In a pump's pressure limiter, this seat passes the force of two nested coil springs to the end of a hardened 6 mm valve spool, up to 890 N at 315 bar. The spool ends in a 90° cone, blunted to 1.4 mm, and the cone's apex at rest is the datum: the springs, 16 mm outside with 3.2 mm wire and 8.6 mm outside with 1.7 mm wire, press from 1 mm beyond it, and the ring-shaped nose of a spring housing, 17.3 mm inside and 20 mm outside, stands at 3 mm and must stop the spool after 2 mm of lift. All this happens in oil in a 21 mm chamber, and the yearly need is 6,000.

Coil springs seldom push quite square, and a 6 mm spool can jam if they press it hard sideways. The seat therefore stays loose and rests on the spool's point with a 90° hollow cone, 2 mm deep. The equal cones centre it, but don't let it tilt freely, so an off-centre push reaches the spool as a couple. With the force as far out as the hollow's rim this is 890 N x 2 mm = 1,780 N mm, and the spool's end lands, some 40 mm apart, take it with 45 N each. At a friction of 0.1 they drag with 9 N, 1 % of the load, which doesn't jam the spool.

The flange is 3 mm thick. Less the cone's depth, its spring side lies 1 mm past the apex, and so 2 mm from the nose. At 19.5 mm across, it overlaps the nose by about 1 mm all round and still passes freely into the chamber.

A tapered spigot, 5 mm at its foot, enters the inner spring's 5.2 mm bore and keeps that spring off the outer one.

The outer spring brings about three quarters of the load. It bends the flange at the spigot's foot with roughly 110 MPa, and the spool's point presses on the cone with 890 N / 11 mm² = 81 MPa. Free-cutting steel bears both without hardening, so the seat is simply turned from bar.

The model, in FreeCAD:

```python
"""Cutoff seat.

z = 0 is the face toward the spool, and the springs press on the +z side; the datum, the cone's apex, is at z = 2.
"""

import FreeCAD as App
import Part
from FreeCAD import Vector

CUTOFF_Z = 16
SEAT_T = 3
SEAT_CONE = 2
SPIGOT_L = 3
CUTOFF = dict(x=0, z=CUTOFF_Z, thread=(22, 1, 13.5, 1.5), floor=55, hexagon=28, length=36,
              bore=16.5, seat=19.5, spigot=5, spring=44.3, screw=16, turns=(-4.2, 1.3))  # only seat and spigot shape this part

stage = CUTOFF

r, spigot = stage["seat"] / 2, stage["spigot"] / 2

seat = Part.makeCylinder(r, SEAT_T)
seat = seat.fuse(Part.makeCone(spigot, spigot - 0.5, SPIGOT_L, Vector(0, 0, SEAT_T)))
result = seat.cut(Part.makeCone(SEAT_CONE, 0, SEAT_CONE))
Part.show(result)
```
